Background: an air-driven glove holds each long finger's end in a cloth pocket. This piece is the pocket's back. An actuator is glued on top of it, and a hood of 1.5 mm cloth is sewn round its edge and will be cut to follow it.

Positions run along the finger, with x = 0 at the centre of the actuator's last neck and the fingertip at about x = 10 mm.

- Finger half widths: 9 mm at x = -48, 8 mm at -30, 5 mm at 6.
- The actuator's flat foot is 17 mm wide and ends at x = 10 mm.
- A knuckle web, 2 mm thick, meets this piece at x = -52 mm; the actuator's seat runs on across that joint without a step.
- Bends up to 48 degrees at x = -31.5 and -10.5 mm.
- Longer fingers need a few millimetres to spare at the tip.
- 60,000 a year.

This is a flat piece that only has to bend, so it is die-cut from neoprene laminate. It is 2 mm thick like the web, which keeps the actuator's seat level across the seam.

The width comes from the finger plus the hood's walls. At the mouth the strip is 25 mm wide: less two walls of 1.5 mm, that leaves 2 mm on each side of an 18 mm finger. It narrows to 23 mm at x = -2 and then runs round to a tip at x = 16. Inside the hood, about 4.5 mm remain beyond the fingertip.

The mouth is cut straight across, so the web can butt against it. The edge is one smooth curve from the mouth round the tip and back, which an overedge machine can follow without a stop. The price of a slim tip is that the actuator's front corners come almost to the seam there.

The model, in CadQuery:

```python
"""Finger strip."""

import math
import cadquery as cq

PANEL_T = 2
FINGER_SLEEVE = ([(-52, 12.5, 20), (-30, 12, 17), (-2, 11.5, 12.5)], 18, 2.3)
POCKET_STEP = 4  # roughly, between the outline's points along each side


def rounded(angle, fullness):
    """A point of a unit superellipse."""
    return [math.copysign(abs(v) ** (2 / fullness), v) for v in (math.cos(math.radians(angle)), math.sin(math.radians(angle)))]


def stations(pocket):
    """(x, half width, height) along a pocket and over its domed tip."""
    (first, middle, last), dome, _ = pocket
    rows = [tuple(p + (q - p) * k / steps for p, q in zip(a, b)) for a, b in ((first, middle), (middle, last)) for steps in [round((b[0] - a[0]) / POCKET_STEP)] for k in range(steps)]
    return rows + [(last[0] + dome * s, last[1] * c, last[2] * c) for c, s in (rounded(a, 2) for a in (0, 18, 36, 52, 66, 76, 83))]


def rim(pocket):
    """A pocket's outline, from its opening round the tip and back."""
    side = [(x, w) for x, w, _ in stations(pocket)[:-2]]
    return side + [(pocket[0][-1][0] + pocket[1], 0)] + [(x, -w) for x, w in reversed(side)]


def strip_pattern(pocket):
    return cq.Workplane("XY").spline(rim(pocket)).close()


pattern = strip_pattern(FINGER_SLEEVE)
thickness = PANEL_T

result = pattern.extrude(thickness)
```
